At a robot's elbow, the inner link is aluminium and turns inside a fork. On the near side it needs a journal for the support bearing and for a lip seal.

Datum: elbow axis, z outward from the mid-plane. The link's face is at z 52, with a pilot 100 mm across and 4 mm deep. On its floor are eight M3 threads on a 93 mm circle, from 22.5°. The link's bore is 87 mm. The fork begins at z 54. The seal (100 × 112 × 5) sits at z 56 to 61, the bearing (100 × 116 × 8) at z 62 to 70. Both are in place on the fork's side or come with this piece, from outside.

The elbow's motor, 81 mm over its corners, must pass through afterwards. Radial load is 3.4 kN at most, speed 225°/s, with wash water outside the seal. 100 a year.

A seal lip would wear a groove in aluminium, so the journal is a ring of its own in 420 stainless, hardened. It is turned from tube and drilled, then spigot and journal are ground in one holding, so they run true to each other.

The bore is 86 mm, which lets the 81 mm motor through with 2.5 mm to spare. That leaves a 7 mm wall. The eight 3.2 mm screw holes run down its middle with 1.9 mm of metal on each side.

The sleeve reaches from z 48, the pilot's floor, to z 72. Its spigot slides into the pilot, and the journal is 0.01 mm over 100, tight in the bearing. Water could creep in round a sliding spigot, behind the seal, so liquid gasket closes that joint. It is laid in the corner of the pilot before the sleeve goes in, as the seal's lip would wipe it off the spigot. A 104 mm collar at the outer end stops the bearing's inner ring.

The inner end is tapered, 0.6 mm a side over 1.6 mm, so it opens the lip instead of folding it as the sleeve goes in. The taper starts at 98.8 mm, so this holds only for a lip at least 99 mm across before it is fitted. A common seal's lip may be tighter and fold, so the seal must be ordered with that size.

The part in CadQuery (millimetres):

```python
"""A3 sleeve."""

import math
import cadquery as cq

LEAD = 0.5
SLIP = 0.04
JOURNAL = 0.01
EIGHT = [22.5 + 45 * k for k in range(8)]
BEARING_A3 = (100, 116, 8)
A3_BEARING_Z = 62
SLEEVE_WALL = 7
SLEEVE_IN = 4
SLEEVE_COLLAR = (2, 2)
SLEEVE_NOSE = (0.6, 1.6)
SLEEVE_HOLE = 3.2
ELBOW_FACE = 52


def polar(pcd, angles):
    return [(pcd / 2 * math.cos(math.radians(a)), pcd / 2 * math.sin(math.radians(a))) for a in angles]


def sleeve_profile(bearing, face, bearing_z, stock=0):
    """Screwed to the floor of its pilot in the inner link. Its nose opens the lip seal, which runs on its journal, and its collar holds
    the support bearing's inner ring. stock: for grinding."""
    d, z0, z1 = bearing[0], face - SLEEVE_IN, bearing_z + bearing[2]
    bore, collar, end = d / 2 - SLEEVE_WALL, d / 2 + SLEEVE_COLLAR[0], z1 + SLEEVE_COLLAR[1]
    spigot, journal = (d - SLIP / 2 + stock) / 2, (d + JOURNAL + stock) / 2
    relief = LEAD - stock / 2
    return [
        (bore, z0 + 0.3), (bore + 0.3, z0),
        (spigot - SLEEVE_NOSE[0], z0), (spigot, z0 + SLEEVE_NOSE[1]),
        (spigot, face + LEAD), (journal, face + 1.5),
        (journal, z1 - relief), (journal + relief, z1),
        (collar, z1), (collar, end - LEAD), (collar - LEAD, end),
        (bore + LEAD, end), (bore, end - LEAD),
    ]


bearing = BEARING_A3
face = ELBOW_FACE
bearing_z = A3_BEARING_Z

ring = (
    cq.Workplane("XZ")
    .polyline(sleeve_profile(bearing, face, bearing_z))
    .close()
    .revolve(360, (0, 0, 0), (0, 1, 0))
)

holes = (
    cq.Workplane("XY")
    .pushPoints(polar(bearing[0] - SLEEVE_WALL, EIGHT))
    .circle(SLEEVE_HOLE / 2)
    .extrude(100)
)

result = ring.cut(holes)
```
